This arm carries two rotors of a spraying multirotor and hides their wiring. Distances run outward from the hub's axis.

- The root clamp grips a 30 mm outside diameter from 84 to 132, with 2.8 mm pegs above and below at 96.
- An electronics box ends at 72.5. A sleeve with a 2 mm flange lines the arm's inner mouth.
- Motor seats are centred at 600 (motor above) and 855 (motor below). Each has clamps 7.5 wide, 33 either side of its centre, with the same pegs.
- Wires leave 60 inboard of each seat, opposite its motor, through a grommet for a 20 x 11 oval. A plug of 10.2 x 5.2 section must pass before the grommet goes in.

Each rotor lifts 30 N and each seat weighs about 0.27 kg. From an empty tank to a full one, hover shakes the arm at 74 to 100 Hz, and its blades at 148 to 200 Hz. Full power takes the rotors to 125 Hz. Wet with crop chemicals. 1,600 a year.

Two lifts of 30 N make 36 N m at the clamp's outer edge. A 1 mm wall gives a section modulus of 639 mm³, so 56 MPa, which 7075-T6 carries easily. Stiffness matters more: I estimate the second bending frequency at 122 Hz, between hover and blade passing, still to be tested with the seats on. Full power, at 125 Hz, comes right onto it, so that test must run up to full power.

I saw drawn tube from 75 to 895. That leaves half a millimetre between the box and the sleeve's flange, and about 3 mm beyond the last clamp. The two wire slots, 20 x 11, are milled through one wall only: the lower one at 540, the upper one at 795. The bending moment there is a third of the root's or less.

The peg holes are 3 mm, drilled through both walls in a jig so that both seats line up. The root's pair lies inside the bonded grip, and none sits at 132, where the stress peaks. Anodising protects the tube.

The model, in OpenSCAD:

```openscad
// Arm tube. Along X, with the hub's middle as its origin. The wires leave through a slot before each motor seat; the holes take the clamps' pegs, and none lies where the arm leaves its root.

$fn = 96;

ARM_START = 75;
ARM_END = 895;
UPPER_R = 600;
LOWER_R = 855;
ARM_D = 30;
ARM_WALL = 1;
ROOT_R = 108;
ROOT_PEG_AT = -12;
PEG_HOLE = 3;
WIRE_SLOT_L = 20;  // the leads' plug passes through
WIRE_SLOT_W = 11;
WIRE_SLOT_AT = -60;
SEAT_CLAMP = 33;
PEG_R = concat(
    [ROOT_R + ROOT_PEG_AT],
    [for (r = [UPPER_R, LOWER_R], s = [-1, 1]) r + s * SEAT_CLAMP]
);
eps = 0.1;

module tube() {
    translate([ARM_START, 0, 0])
        rotate([90, 0, 90])
            linear_extrude(ARM_END - ARM_START)
                difference() {
                    circle(d = ARM_D);
                    circle(d = ARM_D - 2 * ARM_WALL);
                }
}

module slot(length, width) {
    hull()
        for (side = [-1, 1])
            translate([side * (length - width) / 2, 0])
                circle(d = width);
}

module wire_slot(radius, side) {
    translate([radius + WIRE_SLOT_AT, 0, side * ARM_D / 2])
        linear_extrude(ARM_D, center = true)
            slot(WIRE_SLOT_L, WIRE_SLOT_W);
}

difference() {
    tube();
    wire_slot(UPPER_R, -1);
    wire_slot(LOWER_R, 1);
    for (r = PEG_R)
        translate([r, 0, 0])
            cylinder(d = PEG_HOLE, h = ARM_D + 2 * eps, center = true);
}
```
